An inspection camera's head rolls on a hollow spindle. This gear turns the spindle. Datum: the rear face of the spindle's bearing, on its axis.
- Spindle: 20 mm, with a flat 9 from the axis.
- Driving pinion: 18 teeth, module 0.8, 20 degrees, on an axis 27.2 away. It is 4 wide and starts 1.5 behind the datum.
- The gear is clamped between the bearing's inner ring, 23.8 outside, and a locknut 5.5 behind the datum. It must not touch the outer ring.
- Two posts beside it leave a circle of 46 mm free.
- Torque is limited to 1.05 N m by a clutch.
- Slow, greased, in a dry housing.
- 200 a year.

The pinion and its distance settle the teeth: 2 x 27.2 / 0.8 - 18 = 50. The tip circle is 41.6, inside the free 46.

At 1.05 N m the teeth carry 1.05 / 0.020 = 53 N. On a face 4 wide that is about 40 MPa at the root, so brass is strong enough. It hobs cleanly and needs no coating.

A boss, 23.5 across and 1.5 long, spaces the teeth off the bearing and presses on its inner ring only. The locknut's clamp force therefore passes through the gear without touching the outer ring.

The bore is 20.06 with a matching flat, which takes the torque. With 0.03 of room on the radius the gear slides on by hand, and no key has to be cut into a thin, hollow spindle.

CAD program (build123d, mm):

```python
"""Roll gear. Its origin is on the axis at the front of the teeth, 1.5 behind the bearing's rear face; z points to the rear."""

import functools
from math import acos, cos, pi, radians, sin, tan
from build123d import *

SLIP = 0.03
FINE_MODULE = 0.8
HEAD_WHEEL = 50
FINE_W = 4
FINE_BACKLASH = 0.08
ROLL_GEAR_Y = 1.5
SPINDLE_D = 20
SPINDLE_FLAT = 9


def top_plane(z):
    return Plane.XY.offset(z)


def outline(*corners):
    """A face from corners (a, b) or (a, b, radius)."""
    points, ends, edges = [Vector(*c[:2]) for c in corners], [], []
    for k, (p, corner) in enumerate(zip(points, corners)):
        back, on = (points[k - 1] - p).normalized(), (points[(k + 1) % len(points)] - p).normalized()
        radius, half = corner[2] if len(corner) > 2 else 0, acos(max(-1, back.dot(on))) / 2
        reach = radius / tan(half)
        ends.append((p + back * reach, p + (back + on).normalized() * (radius / sin(half) - radius) if radius else None, p + on * reach))
    for k, (start, middle, end) in enumerate(ends):
        if (start - ends[k - 1][2]).length > 1e-6:
            edges.append(Edge.make_line(ends[k - 1][2], start))
        if middle is not None:
            edges.append(Edge.make_three_point_arc(start, middle, end))
    face = Face(Wire(edges))
    return face if face.normal_at().Z > 0 else -face


def rounded_box(a0, a1, b0, b1, radius):
    return outline((a0, b0, radius), (a1, b0, radius), (a1, b1, radius), (a0, b1, radius))


@functools.cache
def turned(*profile):
    """A solid of revolution about z from corners (r, z) or (r, z, radius)."""
    with BuildPart() as body:
        with BuildSketch(Plane.XZ):
            add(outline(*profile))
        revolve(axis=Axis.Z)
    return body.part


def tube(bore, outside, z0, z1, edge=0.0):
    r, s = bore / 2, outside / 2
    if not edge:
        return turned((r, z0), (s, z0), (s, z1), (r, z1))
    return turned((r + edge, z0), (s - edge, z0), (s, z0 + edge), (s, z1 - edge), (s - edge, z1), (r + edge, z1), (r, z1 - edge), (r, z0 + edge))


def flank(module, teeth, backlash, radius=None):
    """Half a tooth as (radius, angle from its middle): involute at 20 degrees, with the hob's root fillet."""
    pitch = radius or module * teeth / 2
    base, root, tip = pitch * cos(radians(20)), pitch - 1.25 * module, pitch + module
    roll = lambda r: tan(acos(min(1, base / r))) - acos(min(1, base / r))
    angle = lambda r: pi / 2 / teeth - backlash / 2 / pitch + roll(pitch) - roll(r)
    low = root + 0.4 * module
    foot = [(root, min(angle(low) + 0.3 * module / root, 0.97 * pi / teeth)), (root + 0.12 * module, angle(low) + 0.11 * module / root)]
    return foot + [(r, angle(r)) for r in (low + (tip - low) * k / 4 for k in range(5))]


def gear_face(module, teeth, backlash, radius=None):
    """A spur gear's outline, with a tooth on +x."""
    half, edges = flank(module, teeth, backlash, radius), []
    at = lambda r, a: Vector(r * cos(a), r * sin(a))
    for k in range(teeth):
        middle, step = 2 * pi * k / teeth, 2 * pi / teeth
        up, down = [at(r, middle - a) for r, a in half], [at(r, middle + a) for r, a in half[::-1]]
        edges += [Edge.make_three_point_arc(*up[:3]), Edge.make_spline(up[2:]), Edge.make_three_point_arc(up[-1], at(half[-1][0], middle), down[0]),
                  Edge.make_spline(down[:-2]), Edge.make_three_point_arc(*down[-3:]),
                  Edge.make_three_point_arc(down[-1], at(half[0][0], middle + step / 2), at(half[0][0], middle + step - half[0][1]))]
    return Face(Wire(edges))


def fine_gear(teeth):
    with BuildPart() as gear:
        with BuildSketch():
            add(gear_face(FINE_MODULE, teeth, FINE_BACKLASH))
        extrude(amount=FINE_W)
    return gear.part


with BuildPart() as gear:
    add(fine_gear(HEAD_WHEEL))
    add(tube(0, 23.5, -ROLL_GEAR_Y, 0))
    with BuildSketch(top_plane(FINE_W)):
        Circle(SPINDLE_D / 2 + SLIP)
        add(rounded_box(SPINDLE_FLAT + SLIP, SPINDLE_D, -SPINDLE_D, SPINDLE_D, 0), mode=Mode.SUBTRACT)
    extrude(amount=-FINE_W - ROLL_GEAR_Y, mode=Mode.SUBTRACT)

result = gear.part
```
